A urethane spring in a drone's landing leg needs a seat at its lower end. The spring is 16 mm outside, 8 mm in the bore and 25 mm long, and stands round an upright M4 pin. An M4 lock nut, 7 mm across flats, holds the seat from below.

The spring is set to 225 N at rest and reaches 980 N in a hard landing. The lever above then drags its top 1.5 mm sideways, and 1.9 mm at its stop. The spring must be free to lean that far without rubbing on the pin, so its foot has to stay central.

It works outdoors, in wet grass and dust. With four in each aircraft we need 160 a year.

The seat has to spread the spring's load on to a small nut and keep the spring's foot central. One turned piece does both: a flange 17 mm across and 1.5 mm thick, with a hub on top. It comes off the bar in one chucking and is anodised.

The hub is 7.9 mm across for the 8 mm bore, and 3 mm high. It holds the foot 2 mm clear of the pin, or 1.85 mm with all the play on one side, so the top can make nearly its whole 1.9 mm before it could touch. A 0.5 mm chamfer leads the spring on. The hole is 4.2 mm for the M4 pin.

The flange overhangs the nut, and bends most at the hub's foot. There 980 N acts about 2.3 mm further out, which gives 90 N mm for each millimetre of edge and 6 × 90 / 1.5² = 240 MPa. That is close to the yield of 6061, so I use 7075-T6, which is nearly twice as strong.

The model, in FreeCAD:

```python
"""Spring washer. The leg spring stands on z = 0, and the hub centres it round the M4 pin."""

import FreeCAD as App
import Part
from FreeCAD import Vector

SPRING_BORE, SPRING_PLAY = 8, 0.1  # the bore leaves the spring room to lean with the lever above, clear of the M4 pin
WASHER_D, WASHER_T, WASHER_BORE, WASHER_HUB_H, WASHER_LEAD = 17, 1.5, 4.2, 3, 0.5  # the spring's washer
WASHER_HUB_D = SPRING_BORE - SPRING_PLAY

washer = Part.makeCylinder(WASHER_D / 2, WASHER_T, Vector(0, 0, -WASHER_T))
hub = Part.makeCylinder(WASHER_HUB_D / 2, WASHER_HUB_H)
hub = hub.makeChamfer(WASHER_LEAD, [e for e in hub.Edges if e.CenterOfMass.z > WASHER_HUB_H - 0.01])
bore = Part.makeCylinder(WASHER_BORE / 2, WASHER_T + WASHER_HUB_H + 2, Vector(0, 0, -WASHER_T - 1))
washer = washer.fuse(hub).removeSplitter().cut(bore)

result = washer
Part.show(result)
```
